We need a small support that holds a character display above a circuit board, one at each corner of the display. Take the front face of the lower board as zero.

- Lower board: from −1.6 to 0 mm, with a plated 2.5 mm hole and a 5 mm tinned land on both faces.
- Display board: from 5.0 to 6.6 mm, with a plated 2.5 mm hole and a 4.6 mm land on top.
- The two holes can be up to 0.3 mm out of line.

All four supports must hold the display at the same height. Once the display is on, the gap can be reached only from the side.

The lower board bows when a cable is plugged into it. This puts about 240 N mm of bending on the worst support's foot, or 390 N mm if the board's fixing screws are loose. The air is dry, at 0 to 50 °C. We need 8,000 a year.

Plated holes with lands invite solder, so the post is a plain turned pin with no thread. C360 brass cuts cleanly, and tin over nickel makes it solderable.

The body is 3 mm across and 5 mm long, which sets the gap. Both shoulders are cut in one chucking, so the posts come out equally high. The 2.2 mm spigots have 0.15 mm of play all round in each hole, and the two ends together absorb the 0.3 mm error. Even pushed to one side, the shoulder still overlaps the hole's rim by 0.1 mm. The body leaves a 1 mm ring of the lower land free for solder.

Each spigot is 2.6 mm long and stands 1 mm out of its board for a solder cone. Both ends are alike, with 0.3 mm chamfers, so the post cannot go in wrongly.

At 240 N mm the spigot sees 32M/πd³ = 230 MPa, below a yield of about 300 MPa. At 390 N mm it sees about 370 MPa and bends slightly, so the screws must be tight before plugging.

CAD program (FreeCAD, mm):

```python
"""Display post."""

import FreeCAD as App
import Part
from FreeCAD import Vector

LCD_HOLE = 2.5
POST_D, POST_H = 3, 5
SPIGOT_D, SPIGOT_L, SPIGOT_CHAMFER = LCD_HOLE - 0.3, 2.6, 0.3  # both ends alike, soldered into the two boards

post = Part.makeCylinder(POST_D / 2, POST_H)
spigot = Part.makeCylinder(SPIGOT_D / 2, POST_H + 2 * SPIGOT_L, Vector(0, 0, -SPIGOT_L))
post = post.fuse(spigot).removeSplitter()
rims = sorted(post.Edges, key=lambda e: e.CenterOfMass.z)
post = post.makeChamfer(SPIGOT_CHAMFER, [rims[0], rims[-1]])

result = post
Part.show(result)
```
